The last piece of a 5 kg robot arm carries the customer's gripper and houses a small circuit board. Datum: the wrist's axis and its coupling face, z = 0, with the tool below.

- Tool face at z = -36.5, to ISO 9409-1-50-4-M6: 63 mm spigot, 31.5 mm recess, four M6 on a 50 mm circle, one 6 mm dowel hole.
- A ring 76 mm across closes the top at z = -6. It has a pilot of 53.96 mm, 1.5 long, and twelve M2.5 screws on a 63 mm circle, which reach 4 mm below it.
- Board: 52 mm across, underside at z = -23 on a 0.5 mm film, three M2 screws on a 45 mm circle at 90°, 205° and 335°. Its pins stand 2 mm below it, within 38 mm.
- An M8 × 1 panel socket, with a 10 mm flange, points sideways at z = -16, opposite 0°.
- Wrist torque up to 34 N m. IP54.
- 500 a year.

Nearly everything here is round about one axis, with close fits at the tool face, so I turn it from 6061 bar and drill it from both ends and the side. It is anodised against handling.

The spigot is 62.98 mm, and spigot and recess are both 6 mm. Above them the body is 76 mm across, flush with the ring.

The pocket is 54 mm, which takes the ring's pilot and leaves the board 1 mm all round. That leaves an 11 mm wall, enough for the ring's M2.5 threads on their 63 mm circle and for the side socket's thread. A ledge at z = -23.5 carries film and board. Inside 39 mm the floor drops 2 mm more, so the pins hang free, 2.5 mm deep below the board. Between that floor and the tool recess 5 mm of metal remains.

The M6 threads are 8 mm deep. Their drilled holes end about 2 mm below the ledge, so the pocket stays closed toward the tool. The socket gets a 10.5 mm spot face, as its flange cannot seal on a round side.

The part in CadQuery (millimetres):

```python
"""Tool body."""

import math
import cadquery as cq

TOOL_OFFSET = 94
LEAD_IN = 0.5
BREAK = 0.3
DRILL_POINT = 140
PITCH = {2: 0.4, 2.5: 0.45, 6: 1}


def evenly(count, first=0):
    return tuple(first + 360 * k / count for k in range(count))


def polar(radius, angle):
    return radius * math.cos(math.radians(angle)), radius * math.sin(math.radians(angle))


def slope(angle):
    return math.tan(math.radians(angle))


def circle(diameter, angles):
    return [polar(diameter / 2, a) for a in angles]


neck = 76
edge, seam, recess = -44.5, 8, 5
coupling_circle = 63

TOOL_FACE = -TOOL_OFFSET - (edge - seam - recess)
TOOL_RING = 6
TOOL_SPIGOT, TOOL_RECESS, TOOL_STEP = 63, 31.5, 6  # ISO 9409-1-50-4-M6
TOOL_POCKET = 54
TOOL_RELIEF = (39, 2.5)
TOOL_BOARD_Z = -23
TOOL_INSULATOR = 0.5
TOOL_LEDGE = TOOL_BOARD_Z - TOOL_INSULATOR
TOOL_SOCKET, TOOL_SOCKET_PITCH, TOOL_SOCKET_LENGTH, TOOL_SOCKET_FLANGE = 8, 1, 7, 10
TOOL_SOCKET_AT = cq.Plane(origin=(0.5 - neck / 2, 0, -16), xDir=(0, 1, 0), normal=(-1, 0, 0))


def drill(body, spots, z, up, d, depth, kind="tapped"):
    """Cuts like holes along z. Their mouths lie at z, on a face that looks up (1) or down (-1)."""
    if kind == "tapped":
        core, reach = d - PITCH[d], depth + 2 * PITCH[d]
    else:  # reamed
        core, reach = d - 0.2, depth + 1
    tip = reach + core / 2 / slope(DRILL_POINT / 2)
    hole = (
        cq.Workplane("XZ")
        .polyline([
            (0, 0),
            (d / 2, 0),
            (d / 2, -up * depth),
            (core / 2, -up * depth),
            (core / 2, -up * reach),
            (0, -up * tip),
        ])
        .close()
        .revolve(360, (0, 0, 0), (0, 1, 0))
        .val()
    )
    holes = (
        cq.Workplane("XY", origin=(0, 0, z))
        .pushPoints(spots)
        .eachpoint(lambda at: hole.moved(at), useLocalCoordinates=True)
    )
    return body.cut(holes)


spigot, step, relief = TOOL_SPIGOT - 0.02, TOOL_FACE + TOOL_STEP, TOOL_BOARD_Z - TOOL_RELIEF[1]

body = (
    cq.Workplane("XY", origin=(0, 0, step))
    .circle(neck / 2)
    .extrude(-TOOL_RING - step)
    .faces("<Z").edges().fillet(1.5)
    .faces(">Z").edges().chamfer(BREAK)
)

# Pocket for the board, with a relief under it
body = (
    body.faces(">Z").workplane(origin=(0, 0, 0))
    .hole(TOOL_POCKET, -TOOL_RING - TOOL_LEDGE)
    .faces(">Z").edges(cq.selectors.RadiusNthSelector(0)).chamfer(LEAD_IN)
    .faces(">Z").workplane(origin=(0, 0, 0))
    .hole(TOOL_RELIEF[0], -TOOL_RING - relief)
)

# Spigot and recess of the tool flange
flange = (
    cq.Workplane("XY", origin=(0, 0, TOOL_FACE))
    .circle(spigot / 2)
    .circle(TOOL_RECESS / 2)
    .extrude(TOOL_STEP)
    .faces("<Z").edges().chamfer(LEAD_IN)
)
body = body.union(flange)

body = drill(body, circle(50, evenly(4, 45)), TOOL_FACE, -1, 6, 8)  # ISO 9409-1-50-4-M6
body = drill(body, circle(50, (180,)), TOOL_FACE, -1, 6, 7, "reamed")  # ISO 9409-1-50-4-M6
body = drill(body, circle(coupling_circle, evenly(12, 15)), -TOOL_RING, 1, 2.5, 5.5)
body = drill(body, circle(45, (90, 205, 335)), TOOL_LEDGE, 1, 2, 4.5)

# Spot face, fine thread and the wires' way to the inside.
spot_face = cq.Workplane(TOOL_SOCKET_AT).circle((TOOL_SOCKET_FLANGE + 0.5) / 2).extrude(3)
thread = cq.Workplane(TOOL_SOCKET_AT).circle(TOOL_SOCKET / 2).extrude(-TOOL_SOCKET_LENGTH - 2)
way = (
    cq.Workplane(TOOL_SOCKET_AT)
    .circle((TOOL_SOCKET - TOOL_SOCKET_PITCH) / 2)
    .extrude(-(neck - TOOL_POCKET) / 2 - 0.5)
)

result = body.cut(spot_face).cut(thread).cut(way)
```
